Top end of the vertical pipe that brings disinfectant fog out of a robot's crown.

- Pipe: polypropylene, 110 mm outside, with a socket 100 mm wide and 11 mm deep in its upper end.
- Air: 40 m³/h with about 75 g of fog per cubic metre, to leave in four directions, upward and outward.
- Pipe and outlet are drawn up together through a 110 mm seal for cleaning, by bare hand, against about 35 N.
- Nothing may stand out beyond the pipe's outside.
- Liquids: chlorine dioxide, hypochlorous acid, 8% peroxide.

We need 500 a year, permanently joined to the pipe.

The outlet aims the fog and also serves as the handle. Four 25 mm jets do both: 40 m³/h through 1,963 mm² leaves at 5.7 m/s, and two of the holes take fingers to pull the pipe out, so no grip has to stand up from the crown. The fingers pull against the inner edge at the top face, which the lean makes an acute 55°; left sharp, it can cut a bare hand at 35 N. So the edges of all four jets are rounded to a radius of 1 mm, at the top face and underneath.

The jets open in the top face on a 36 mm radius and lean 35° outward from the vertical. At the top face their rounded outer edges reach 52 mm, inside the 55 mm rim; at the shoulder about 3 mm of wall is left to the spigot's outside.

PP resists the liquids and welds to the PP pipe. I turn the piece from rod in two chuckings, which at 500 a year saves a mould with four slanting cores. The jets are then drilled in a jig, and their edges rounded. The spigot is 99.9 mm wide and 10 mm long. The rim is 6 mm high and 110 mm wide, flush with the pipe, so it slides through the seal.

The model, in CadQuery:

```python
"""Mist outlet."""

import math
import cadquery as cq

PIPE_D = 110
PIPE_SOCKET = (100, 11)
OUTLET_RIM, OUTLET_SPIGOT, JET_D, JET_R, JET_LEAN, JET_BLEND = 6, 10, 25, 36, 35, 1

SPIGOT_R = PIPE_SOCKET[0] / 2 - 0.05
OUTLET_SIDE = [(SPIGOT_R - 1, -OUTLET_SPIGOT), (SPIGOT_R, 1 - OUTLET_SPIGOT), (SPIGOT_R, 0), (PIPE_D / 2, 0)]
OUTLET_TOP = [(PIPE_D / 2, OUTLET_RIM - 0.5), (PIPE_D / 2 - 0.5, OUTLET_RIM)]
JET_DEEP = 30

outlet = (
    cq.Workplane("XZ")
    .polyline([(0, -OUTLET_SPIGOT), *OUTLET_SIDE, *OUTLET_TOP, (0, OUTLET_RIM)])
    .close()
    .revolve(360, (0, 0, 0), (0, 1, 0))
)

jet_plane = cq.Plane(
    origin=(JET_R, 0, OUTLET_RIM),
    xDir=(0, 1, 0),
    normal=(math.tan(math.radians(JET_LEAN)), 0, 1),
)
jet = cq.Workplane(jet_plane).circle(JET_D / 2).extrude(JET_DEEP, both=True)
for angle in (45, 135, 225, 315):
    outlet = outlet.cut(jet.rotate((0, 0, 0), (0, 0, 1), angle))

outlet = outlet.faces("<Z or >Z").edges("%ELLIPSE").fillet(JET_BLEND)  # bare fingers pull here

result = outlet
```
